In a pallet truck's lift, a torque tube swings through 33° on this shaft each time a load is raised.

Measured from the shaft's middle:
- It sits in 30 mm reamed bores of two side plates, each 10 thick, with outer faces at 342.5 to either side.
- The tube turns on two bushes of 30 bore, 40 long, whose outer ends lie at 329.5.
- A 30 x 42 shim, 2 thick, lies against the outside of each plate and must stay there.
- Each bush presses on the shaft with 28 kN.
- The shaft slides in from one side after the frame is welded, and must come out again for service.
- Indoor use, greased at assembly.
- 200 a year.

Bending sets the material. Each bush's load acts 28 mm inside the middle of its plate, so the shaft sees 28 kN x 28 mm = 784 N m. On a 30 mm round that is about 297 MPa. Structural steel would be close to yield; 42CrMo4 has a wide margin. The bushes see 28 kN / (30 x 40) = 23 MPa.

The shaft is plain bright bar, ground centreless to 29.95 over its whole length, so it slides through both plates and bushes from either side. It has no shoulder. A DIN 471 circlip groove near each end, 28.6 in diameter, holds the shims with 0.2 mm of play.

The ends are turned: a 1 mm chamfer for entry, and a 20 mm bore 12 deep. Overall length is 697, which leaves about 2 mm of metal outside each groove.

The part in CadQuery (millimetres):

```python
"""Crank shaft."""

import cadquery as cq

FORK_W = 150
FORK_Y = 267.5
HALF = FORK_Y + FORK_W / 2  # half the width over the forks
CRANK_SHAFT_D = 30
PLAY = 0.05  # taken off a pin that runs in a bush or slides into a reamed hole
CIRCLIPS = {16: (15.2, 1), 20: (19, 1.2), 25: (23.9, 1.2), 30: (28.6, 1.5)}  # DIN 471: groove, thickness
SHIMS = {"Crank shim": (30, 42, 2), "Upper shim": (25, 35, 2)}
SIDES = (-1, 1)


def groove(d, start, way=1):
    """A DIN 471 groove that begins at start."""
    core, thick = CIRCLIPS[d]
    return cq.Workplane("XY", origin=(0, 0, start)).circle(d).circle(core / 2).extrude(way * (thick + 0.1))


CLIP_Y = HALF + SHIMS["Crank shim"][2] + 0.2


def cross_shaft(d):
    end = CLIP_Y + 3.8
    shaft = (
        cq.Workplane("XY")
        .circle((d - PLAY) / 2)
        .extrude(end, both=True)
        .faces("<Z or >Z")
        .edges()
        .chamfer(1)
        .faces(">Z")
        .workplane()
        .hole(d - 10, 12)
        .faces("<Z")
        .workplane()
        .hole(d - 10, 12)
    )
    for s in SIDES:
        shaft = shaft.cut(groove(d, s * CLIP_Y, s))
    return shaft


result = cross_shaft(CRANK_SHAFT_D)
```
